Left leg of a walking solar robot weighing up to 40 g; at times it carries the whole robot. Sizes in mm; "out" is from the robot's middle plane.
- Hip: turns on a 4.0 crank pin, drafted 0.6°, from the crank's face 15.8 out to a cap at 22.0.
- Upper eye: 21.1 behind and 17.7 above the hip. It turns on the 4.0 pin of a link whose outer face is 17.0 out; a cap closes it at 22.0.
- Foot: pushes on from below by hand. It has two holes, 2.65 between flats and 3.0 deep, 5.7 apart fore and aft, and its top face is 29 below the hip.
- The body may roll no more than 2° on the hip.
- A child must be able to tell it from the right leg.
- 100,000 a year.

Roll at the hip decides the shape. A bare 1.4 mm strip on the crank pin would wobble badly, so the hip gets a 6.2 mm boss from 16.0 to 21.8 mm out. Its bore has the same draft as the pin, and 0.12 of play over about 5.5 mm of bearing gives 1.3°. The upper eye only guides, and has the looser 0.25.

The leg is injection moulded in ABS: two bars 7.8 mm wide and 1.4 thick, one down to the ankle and one up to the eye, with a rib 1.6 mm high along the outside. The foot stands 18.6 mm from the middle plane, so the robot's weight bends the shank with 0.39 x 18.6 = 7.3 N mm. Without counting the rib, that is about 3 MPa.

Two studs, 2.7 mm across and 2.8 long, are 0.05 tight in the foot and cannot bottom. A sunk triangle on the inner face marks the left side.

The part in CadQuery (millimetres):

```python
"""Left leg."""

from math import cos, radians, sin, tan
import cadquery as cq

LEAD = 0.3
DRAFT = 0.6
PLAY, FLOAT = 0.25, 0.2  # round a running pin, and along it
HIP_PLAY = 0.12
PIN_D = 4.0
STUD_D = 2.7
MARK_H, TRIANGLE_R = 0.3, 1.3
DISC_FACE = 15.8
LIMB_W = 7.8
LIMB_T = 1.4
LEG_RIB = 1.6
EYE_D = 6.2
PIN_TIP = 22.0
LINK_Z = 15.6
LEG_Z = LINK_Z + LIMB_T + FLOAT
LEG_FACE = LEG_Z + LIMB_T
SHANK, ARM, ARM_ANGLE = 29.0, 27.5, 40
STUD_PITCH, ANKLE = 5.7, (8.4, 2.0, 3.4)
FOOT_T = 3.0
SPINE_W = 1.2


def turned(*outline):
    """The solid that an outline of (radius, z) sweeps about Z."""
    return cq.Workplane("XZ").polyline(outline).close().revolve(360, (0, 0), (0, 1))


def pin(d, root, tip, draft=DRAFT):
    """A post along Z, d across at its root."""
    r = d / 2 - abs(tip - root) * tan(radians(draft))
    return turned((0, root), (d / 2, root), (r, tip), (0, tip))


def bore(d, mouth, floor, draft=0.0, lead=LEAD):
    """A cored hole along Z, d across at its mouth, with a lead-in there."""
    r = d / 2 - (floor - mouth) * tan(radians(draft))
    return turned((0, mouth), (d / 2 + lead, mouth), (d / 2, mouth + lead), (r, floor), (0, floor))


EYE_AT = (ARM * cos(radians(ARM_ANGLE)), ARM * sin(radians(ARM_ANGLE)))


def leg_body():
    """X runs to the rear and Y up, both from the hip's axis; Z runs out from the robot's middle plane."""
    def bars(width, z, height):
        length = SHANK - ANKLE[1] / 2
        shank = cq.Workplane("XY", origin=(0, -length / 2, z)).rect(width, length).extrude(height)
        arm = (
            cq.Workplane("XY", origin=(EYE_AT[0] / 2, EYE_AT[1] / 2, z))
            .slot2D(ARM + width, width, ARM_ANGLE)
            .extrude(height)
        )
        return shank.union(arm)

    studs = (
        cq.Workplane("XZ", origin=(0, -SHANK, LEG_FACE))
        .pushPoints([(way * STUD_PITCH / 2, 0) for way in (-1, 1)])
        .circle(STUD_D / 2)
        .extrude(FOOT_T - FLOAT)
    )
    eye = pin(EYE_D, LEG_FACE, PIN_TIP - FLOAT)

    return (
        bars(LIMB_W, LEG_Z, LIMB_T)
        .union(bars(SPINE_W, LEG_FACE, LEG_RIB))
        .union(cq.Workplane("XY", origin=(0, ANKLE[1] / 2 - SHANK, LEG_FACE)).box(*ANKLE))
        .union(studs)
        .faces("<Y").edges().chamfer(LEAD)
        .union(eye)
        .union(eye.translate((*EYE_AT, 0)))
        .union(pin(EYE_D, LEG_Z, DISC_FACE + FLOAT))
        .cut(bore(PIN_D + HIP_PLAY, DISC_FACE + FLOAT, PIN_TIP, DRAFT))  # drafted as the crank pin is
        .cut(bore(PIN_D + PLAY, LEG_Z, PIN_TIP).translate((*EYE_AT, 0)))
    )


body = leg_body()
mark_at = (0, -SHANK / 2)
inner_face = LEG_Z

# A triangle on all that belongs on the left
mark = (
    cq.Workplane("XY", origin=(*mark_at, inner_face))
    .transformed(rotate=(0, 0, 90))
    .polygon(3, 2 * TRIANGLE_R)
    .extrude(MARK_H)
)

result = body.cut(mark)
```
